- Soft stop for a crank that a spring slams shut inside a prosthetic hand.
- Energy: up to 1.7 J a blow. The crank may run at most 3.6 mm past its rest position.
- Datum: centre of the crank's pin at rest, on the outer face of a 2.28 mm steel plate; "along" is the direction of the blow.
- Striker: a 9 mm round crank eye and sleeve at the datum, reaching from 4.3 mm outside the plate's face to 3 mm behind it. The crank's arm runs off to one side.
- Holder: a pocket through the plate, 13.4 mm wide at its back, which lies 16 mm along; behind it a keyhole, 4.7 mm round at 19.3 mm with a 3.2 mm neck. A screwed seat backs the outer part at 16 mm and covers the keyhole.
- Links run 4.4 mm outside the face and 3.2 mm behind it.
- Greased surroundings; replaceable. 1,000 a year.

1.7 J over about 3.4 mm means a mean force of 500 N, so the stop has to be a fair lump of tough elastomer. I choose TPU of 95 Shore A, which stands grease and can be injection moulded to this odd outline.

The block is 13 mm wide and 6.8 mm high, and fills most of the height between the links. Its face is hollowed to the crank's eye and edge, so the blow lands on an area and not on a line. From that face to the back there are 11.5 mm of rubber at the middle; 3.4 mm of squeeze is 30%.

Shoulders, 15.5 mm over both, rest on the plate's outer face and stop the block from being pushed through. A round tail on a 3 mm neck drops into the keyhole under the seat and keeps the block from creeping out toward the crank. Half a degree of draft lets it leave the mould.

The model, in CadQuery:

```python
"""Buffer. A cubic centimetre of 95 Shore A polyurethane, which takes the blow when the hand snaps shut: all of the spring's 1.7 J squeeze it by 3.4 mm,
at 15 MPa. Its shoulders lie on the steel plate, here called the keel, and its tail under the seat. To change it, take off the hand's outer shell, then the seat with its two screws,
and open the hand: while the hand is shut, a link lies across the buffer."""

import math
import cadquery as cq


def polar(centre, radius, angle):
    return centre[0] + radius * math.cos(math.radians(angle)), centre[1] + radius * math.sin(math.radians(angle))


CRANK_LOW = (14, 198)  # the crank's pin at the datum: radius and angle about its shaft
KEEL_Y = -13.4
DRAFT = 1
HUB_R = 6
BUFFER_AIM = CRANK_LOW[1] - 96  # square to the crank, half way through a hard blow
BUFFER_W, BUFFER_ENDS, BUFFER_R, BUFFER_Y = 13, (2.5, 16), 1.5, (-17.2, -10.4)
BUFFER_TAIL, TAIL_NECK = (19.3, 4.5), 3  # place and diameter
BUFFER_SHOULDERS = (12, 5, 15.5)  # place, length, width over both
STOP_D = 9


def buffer_tail(height):
    """The round tail by which the buffer hangs in the keel."""
    at, d = BUFFER_TAIL
    return (
        cq.Workplane("XY")
        .center(at, 0)
        .circle(d / 2)
        .extrude(height)
        .moveTo(-d / 2, 0)
        .rect(d, TAIL_NECK)
        .extrude(height)
    )


def buffer_outline():
    """Its face is shaped to the crank's eye and upper edge."""
    front, back = BUFFER_ENDS
    side, r = BUFFER_W / 2, BUFFER_R
    eye = STOP_D / 2

    # the crank's edge runs from its eye, at the origin, to its hub
    out = CRANK_LOW[1] - BUFFER_AIM - math.degrees(math.acos((HUB_R - eye) / CRANK_LOW[0]))
    touch = polar((0, 0), eye, out)
    foot = (eye + side * math.sin(math.radians(out))) / math.cos(math.radians(out))
    tip = math.degrees(math.acos(front / eye))

    return (
        cq.Workplane("XY")
        .moveTo(foot, -side)
        .lineTo(back - r, -side)
        .tangentArcPoint((r, r))
        .lineTo(back, side - r)
        .tangentArcPoint((-r, r))
        .lineTo(front + r, side)
        .tangentArcPoint((-r, -r))
        .lineTo(*polar((0, 0), eye, tip))
        .threePointArc(polar((0, 0), eye, (tip + out) / 2), touch)
        .close()
    )


at, length, width = BUFFER_SHOULDERS
near, far = (KEEL_Y - y for y in BUFFER_Y)

shoulders = (
    cq.Workplane("XY")
    .center(at, 0)
    .placeSketch(cq.Sketch().rect(length, width).vertices().fillet(0.8))
    .extrude(near, taper=DRAFT / 2)
)

result = (
    buffer_outline()
    .extrude(near, taper=DRAFT / 2)
    .union(buffer_outline().extrude(-far, taper=DRAFT / 2).mirror("XY"))
    .union(buffer_tail(far))
    .union(shoulders)
)
```
